Please design the catch that keeps a distribution board's door shut. It is fixed behind the door and engages the frame; a pull of 3 to 15 N at the door's edge should open it, for the life of the board.

Datum: middle of the frame at the wall's face; the free edge lies toward −x, z points outward.
- Door: boss for one 2.9 thread-forming screw at (−152, 0), ending at z 7. Walls at y ±20.25 and x −142.75. The door's inner face is at z 13. Its edge has a gap 8 high at y 6.
- Frame: side wall at x −172.5, with a notch 8 high at y 6 whose front edge is at z 10.1. Below the catch the frame's floor is at z 4.25, from the side wall to x −160.6.
- Further in, the board's cover lies at z 2, and the screw's head (2.4 high) must clear it.

30,000 a year.

A catch that is bent at every opening wants a springy, slippery plastic, so it is moulded in acetal.

A plate 18 x 40 x 1.6 sits on the boss between the door's walls, which stop it turning on its single screw. From one end a spring arm, 3 thick and 7 high, runs along the free side at x −167. A rib on the plate's edge braces its root.

The nose reaches 1.2 mm past the frame's wall, into the notch. With I = 15.75 mm⁴, an arm of 24.5 and a flexible root of 6, the side force is 2,700 x 15.75 x 1.2 / (24.5³/3 + 24.5² x 6) = 6 N. Stress at the root is about 6 x 24.5 / 10.5 = 14 MPa, low for repeated bending.

The nose has a 45 degree ramp each way, so the door pushes shut and pulls open alike, with 6 to 9 N depending on friction. Tolerances will widen that, so it is to be tested.

The part in OpenSCAD (millimetres):

```openscad
// Door catch.

$fn = 96;

WALL = 2;
THIN = 1.6;
DRAFT = 1;
FINE_DRAFT = 0.5;
EYE_HOLE = 3.3;
FRAME_W = 403;
BORDER = 29;
CATCH_X = -152;
CATCH_W = 18;
CATCH_L = 40;
CATCH_Z = 5.4;
ARM_X = -167;
ARM_T = 3;
ARM_H = 7;
NOSE_Y = 6;
NOSE_L = 6;
NOSE_RAMP = 2;
NOSE_REACH = 1.2;
BAY_W = FRAME_W - 2 * BORDER;
NOSE_Z = CATCH_Z + ARM_H / 2;
eps = 0.01;
over = 1;  // how far the blocks run past the outer walls that trim them

// A block over the ranges x and y at z0, that narrows by the draft toward z1, above it.
module pad(x, y, z0, z1) {
    d = (z1 - z0) * tan(DRAFT);
    polyhedron(
        points = [
            [x[0], y[0], z0], [x[1], y[0], z0],
            [x[1], y[1], z0], [x[0], y[1], z0],
            [x[0] + d, y[0] + d, z1], [x[1] - d, y[0] + d, z1],
            [x[1] - d, y[1] - d, z1], [x[0] + d, y[1] - d, z1]
        ],
        faces = [
            [0, 1, 2, 3], [4, 5, 1, 0], [7, 6, 5, 4],
            [5, 6, 2, 1], [6, 7, 3, 2], [7, 4, 0, 3]
        ]
    );
}

// Cutter for a cored hole, d across at z0, that narrows toward z1, below it.
module peg(d, z0, z1, at = [0, 0]) {
    slope = 2 * tan(FINE_DRAFT);
    translate([at[0], at[1], z1 - eps])
        cylinder(h = z0 - z1 + 2 * eps,
                 d1 = d - (z0 - z1 + eps) * slope,
                 d2 = d + eps * slope);
}

root = -CATCH_L / 2;
tip = -BAY_W / 2 - NOSE_REACH;
arm = NOSE_Y + NOSE_L / 2 + 1 - root;
left = CATCH_X - CATCH_W / 2;
right = CATCH_X + CATCH_W / 2;
outside = ARM_X - ARM_T / 2;
top = CATCH_Z + ARM_H;

module catch() {
    intersection() {
        // The drafted outer walls that the plate, the rib and the arm share
        pad([outside, right + 2 * over], [root, -root], CATCH_Z, top);
        union() {
            difference() {
                pad([left + WALL / 2, right], [root - over, -root + over], CATCH_Z, CATCH_Z + THIN);
                peg(EYE_HOLE, CATCH_Z + THIN, CATCH_Z, [CATCH_X, 0]);
            }
            // A rib that braces the spring arm's root, and the arm
            pad([left, left + WALL], [root + ARM_T / 2, -root + 2 * over], CATCH_Z, top);
            pad([outside - 2 * over, CATCH_X + ARM_T / 2], [root - 2 * over, root + ARM_T], CATCH_Z, top);
            pad([outside - over, ARM_X + ARM_T / 2], [root + ARM_T / 2, root + arm], CATCH_Z, top);
        }
    }
    // A nose with a ramp each way
    translate([0, NOSE_Y, NOSE_Z])
        rotate([90, 0, 0])
            linear_extrude(height = NOSE_L, center = true)
                polygon([
                    [tip, 0],
                    [tip + NOSE_RAMP, -NOSE_RAMP],
                    [ARM_X, -NOSE_RAMP],
                    [ARM_X, NOSE_RAMP],
                    [tip + NOSE_RAMP, NOSE_RAMP]
                ]);
}

catch();
```
